The moving neck of an outdoor display giraffe needs a backbone from its foot plate to the plate that carries the head's motor. Measured along the neck from its pivot, the foot plate's upper face is at 178 mm and the motor plate's underside at 1,013.6 mm, both square to the neck; the foot plate has a 10 mm hole in its middle. Two stiffening plates bear on the backbone's rear over its top 110 mm, up to 21 mm each side of the middle, and the head's cables and two light cross rods are fixed to it. If the neck is blocked, its drive can bend the backbone with up to 600 N m, and side gusts add bending the other way and some twist. The foam around it leaves at least 160 mm across, its weight loads the neck drive, and 30 are needed a year.

Bending comes from front and side and there is twist as well, so a closed square tube fits better than a channel or a flat. A 50.8 x 50.8 x 2 mm tube has a section modulus of about 6,000 mm³, which puts the blocked-drive case at 100 MPa. A 38.1 mm tube of the same wall would reach about 190 MPa before any gust, too near yield for a welded foot.

The wall stays at 2 mm to save weight: the length weighs about 2.5 kg. Its flat sides also give cables and light rods something to lie on.

It is S235, sawn square at both ends to 835.7 mm, the distance between the plates, and welded to both. It needs no vent of its own, because air leaves through the hole in the foot plate.

The model, in CadQuery:

```python
"""Neck spar. z runs up the neck from the foot plate's upper face, 178 mm from the pivot."""

import cadquery as cq

MEDIUM = 6.35
STOUT = 7.94
SPAR = (50.8, 50.8, 2)
YOKE_TOP = 170
DECK_TOP = 1020
DECK_THICK = MEDIUM

SPAR_FROM = YOKE_TOP + STOUT
length = DECK_TOP - DECK_THICK - SPAR_FROM

w, h, wall = SPAR
outer = cq.Workplane("XY").rect(w, h).extrude(length).edges("|Z").fillet(2 * wall)
bore = (
    cq.Workplane("XY")
    .rect(w - 2 * wall, h - 2 * wall)
    .extrude(length)
    .edges("|Z")
    .fillet(wall)
)

result = outer.cut(bore)
```
